The lower hull of a survey vehicle floods freely and ends in a tail that houses a downward-looking Doppler log. Design the tail's starboard cover; a port cover closes the other side along the vertical plane through the axis.

Requirements, from the hull axis and the seam with the middle skin (x = 0, tail toward −x):

- 310 mm outside diameter at the seam, where a 14 mm band clamp holds it; 1 mm seam gap.
- Support on 304 mm discs at x = −10 to 0 and −95 to −75, the aft one with pilots for 4.2 mm tapping screws at x = −85, 20° above and below the horizontal.
- The log is 114 mm across, upright at x = −165, with its face 135 mm below the axis. Its four beams slant outward on the diagonals, so the covers must stay at least 20 mm off its rim.
- Low drag, no pressure difference, knocks from handling.
- Five a year.

What decides this cover is the log's view. The log sits on the parting plane, so each cover carries half of the opening. I make it 160 mm across, centred on x = −165, which leaves 80 − 57 = 23 mm round the log's rim. It is milled straight upward through the lower wall after forming.

The shell is 3 mm ABS, vacuum formed over a plug, since five a year pay for nothing harder. It runs straight for 95 mm, then closes on a 340 mm arc to a tip of 25 mm radius. Its edge lies 1.5 mm off the parting plane, so the half shell draws off the plug.

Two 4.5 mm holes at x = −85, 20° either side of the crown, meet the disc's pilots. They lie on the flank, well away from the opening in the underside.

The model, in OpenSCAD:

```openscad
// Keel tail starboard. x = 0 is the seam and the tail points to -x; the half shell lies with its crown up, so that +z is the vehicle's starboard and +y its top.

$fn = 240;
eps = 0.01;

CLEAR_4 = 4.5;
HULL_R = 155;
SKIN = 3;
SKIN_GAP = 3;
SEAM_GAP = 1;
SEAM_AFT = -395;
TAIL_BARREL = 95;
TAIL_ARC = 340;
TAIL_TIP = 25;
TAIL_SCREW_ANGLE = 20;
RING_T = 20;
TAIL_RING_X = SEAM_AFT - TAIL_BARREL + RING_T / 2;
DVL_X = -560;
DVL_OPENING = 160;
BOTH = [-1, 1];

ARC_STEPS = 40;
TIP_STEPS = 10;

function reversed(points) = [for (i = [len(points) - 1 : -1 : 0]) points[i]];

// Points of an arc about a centre on the profile, as [radius, x]; angles count from +x.
function arc_points(x, y, r, from, to, steps, first = 0) =
    [for (i = [first : steps])
        let (a = from + (to - from) * i / steps)
        [y + r * sin(a), x + r * cos(a)]];

// Barrel, arc and round tip of the tail, inset from the outside, as [radius, x].
function tail_line(inset, start) =
    let (
        centre = HULL_R - TAIL_ARC,
        slope = acos(-centre / (TAIL_ARC - TAIL_TIP)),
        tip_x = -TAIL_BARREL - (TAIL_ARC - TAIL_TIP) * sin(slope)
    )
    concat(
        [[HULL_R - inset, start]],
        arc_points(-TAIL_BARREL, centre, TAIL_ARC - inset, 90, 90 + slope, ARC_STEPS),
        arc_points(tip_x, 0, TAIL_TIP - inset, 90 + slope, 180, TIP_STEPS, first = 1)
    );

module drill(d, depth) {
    translate([0, 0, -depth])
        cylinder(d = d, h = depth + eps);
}

module half_shell(start) {
    size = 3 * TAIL_ARC;
    difference() {
        rotate([0, 90, 0])
            rotate_extrude()
                polygon(concat(tail_line(0, start), reversed(tail_line(SKIN, start))));
        translate([-size / 2, -size / 2, SKIN_GAP / 2 - size])
            cube(size);
    }
}

module skin_screw_holes(x, angles) {
    for (angle = angles)
        translate([x, 0, 0])
            rotate([-angle, 0, 0])
                translate([0, 0, HULL_R + 1])
                    drill(CLEAR_4, 3 * SKIN);
}

module keel_tail_skin(side) {
    difference() {
        half_shell(-SEAM_GAP / 2);
        skin_screw_holes(TAIL_RING_X - SEAM_AFT, [for (s = BOTH) s * TAIL_SCREW_ANGLE]);
        // the Doppler log looks through here
        translate([DVL_X - SEAM_AFT, side * HULL_R, 0])
            rotate([-side * 90, 0, 0])
                drill(DVL_OPENING, HULL_R);
    }
}

keel_tail_skin(-1);
```
